This is the part that grips the lawn on each driven wheel of a 9.2 kg robotic mower. It has to pull on wet grass and up 15° slopes.

It sits on the rim of a hub moulded in glass-filled polypropylene. The rim is 172 mm across at its widest, 27.5 mm from the inner face, and falls by less than 1 mm in diameter toward both sides. The tread may cover 43 mm of its width. The axle runs 101 mm above the ground, and the wheel arch has a radius of 108 mm about it.

The gearmotor gives up to 6 N m. The part mustn't creep round the rim or come off when the mower turns on the spot. It sees sun, water and soil. Yearly need: 60,000.

Slip on the rim is the first worry, so the tyre is moulded straight onto the hub. A polypropylene-compatible TPE bonds to it, and no bead or adhesive is needed.

A band about 5.5 mm thick covers the rim. Lugs rise from it to a radius of 101 mm, which sets the axle's height and leaves 7 mm to the arch. They stand in two rows of 24. One row is shifted by half a pitch, so a lug meets the ground about every 13 mm instead of every 26.

Each lug narrows from about 7.7 mm at the band to 2.6 mm at its tip, so it bites but has a stout root. If one lug took the whole peak pull, 6 / 0.101 = 59 N at 9.5 mm height, its root would see just under 3 MPa.

The mould parts between the rows. Each row tapers toward its own side of the wheel and leaves its half freely.

The model, in CadQuery:

```python
"""Tyre. z runs outward along the axle, from the inner face."""

import math
import cadquery as cq

WHEEL_Z = 101
TYRE_W = 43
TYRE_R = 91.5
RIM_R = 86
LUGS = 24
WEB_W = 29


def tan(degrees):
    return math.tan(math.radians(degrees))


def rim_point(w):
    """On the rim's outer part, which tapers from its widest line, 27.5 from the inner face."""
    return RIM_R - (w - WEB_W + 1.5) * tan(0.9), w


half, tip = TYRE_W / 2, math.sqrt(WHEEL_Z**2 - 1.3**2)
lug = [(TYRE_R - 2, -4.4), (tip, -1.3), (tip, 1.3), (TYRE_R - 2, 4.4)]

tyre = (
    cq.Workplane("XZ")
    .polyline([(RIM_R - 0.4, 0), (TYRE_R - 0.4, 0), (TYRE_R, half), (TYRE_R - 0.4, TYRE_W), rim_point(TYRE_W), (RIM_R, WEB_W - 1.5)])
    .close()
    .revolve(360, (0, 0, 0), (0, 1, 0))
)

outer = cq.Workplane("XY", origin=(0, 0, half)).polyline(lug).close().extrude(half, taper=0.7)
inner = outer.mirror("XY", (0, 0, half))
rows = ((outer, 0), (inner, 0.5))

lugs = cq.Workplane("XY")
for shape, shift in rows:
    for k in range(LUGS):
        lugs = lugs.add(shape.rotate((0, 0, 0), (0, 0, 1), 360 * (k + shift) / LUGS))

result = tyre.union(lugs)
```
